- Job: closes the back of a sprung idler bearing, seats its spring, and clamps the bearing body to a sheet-steel upright.
- Datum: the upright's rear face, on the axis; distances run away from the sheet.
- Upright: hole 16.6 mm.
- Bearing body, coming through the hole: M16 x 1 external thread from 1.3 to 7 mm, then a plain 14.6 mm tail ending at 10 mm.
- Compression spring: 9.2 mm outside, rear end to sit at 11 mm, force 10 to 24.5 N.
- Fitted once, with thread lock. It is on the outside of the machine, where hands and cleaning cloths reach it.
- Yearly need: 1,000.

This is a nut with a closed end, so it is turned from aluminium bar and anodised black.

It has to pull against the sheet and nothing else. The cavity is therefore 11 mm deep: the body's tail ends at 10 mm and cannot touch the floor first. That same floor puts the spring's end where it is wanted.

The M16 x 1 thread is 8.5 mm deep and covers all of the body's thread. Beyond it the bore narrows to 15 mm, still clear of the 14.6 mm tail. An outside diameter of 20 mm leaves 2 mm of wall over the thread and a ring of metal to bear round the 16.6 mm hole. The floor is 1 mm thick, for at most 24.5 N. Both outer edges have 0.5 mm chamfers for the hands and cloths that meet them.

The part in build123d (millimetres):

```python
"""Idler cap."""

from build123d import *

CHAMFER = 0.5
KNOB_D = 20
IDLER_THREAD = 16
CAP_L, CAP_FLOOR, CAP_BORE, CAP_THREAD_L = 12, 1, 15, 8.5
UP = (Align.CENTER, Align.CENTER, Align.MIN)


def rod(d, z0, z1, mode=Mode.ADD):
    with Locations((0, 0, z0)):
        return Cylinder(d / 2, z1 - z0, align=UP, mode=mode)


def rim(part, d, z):
    return [e for e in part.edges().filter_by(GeomType.CIRCLE) if abs(e.radius - d / 2) < 0.01 and abs(e.arc_center.Z - z) < 0.01]


with BuildPart() as cap:
    rod(KNOB_D, 0, CAP_L)
    chamfer(rim(cap, KNOB_D, 0) + rim(cap, KNOB_D, CAP_L), CHAMFER)
    rod(CAP_BORE, 0, CAP_L - CAP_FLOOR, Mode.SUBTRACT)
    rod(IDLER_THREAD, 0, CAP_THREAD_L, Mode.SUBTRACT)

result = cap.part
```
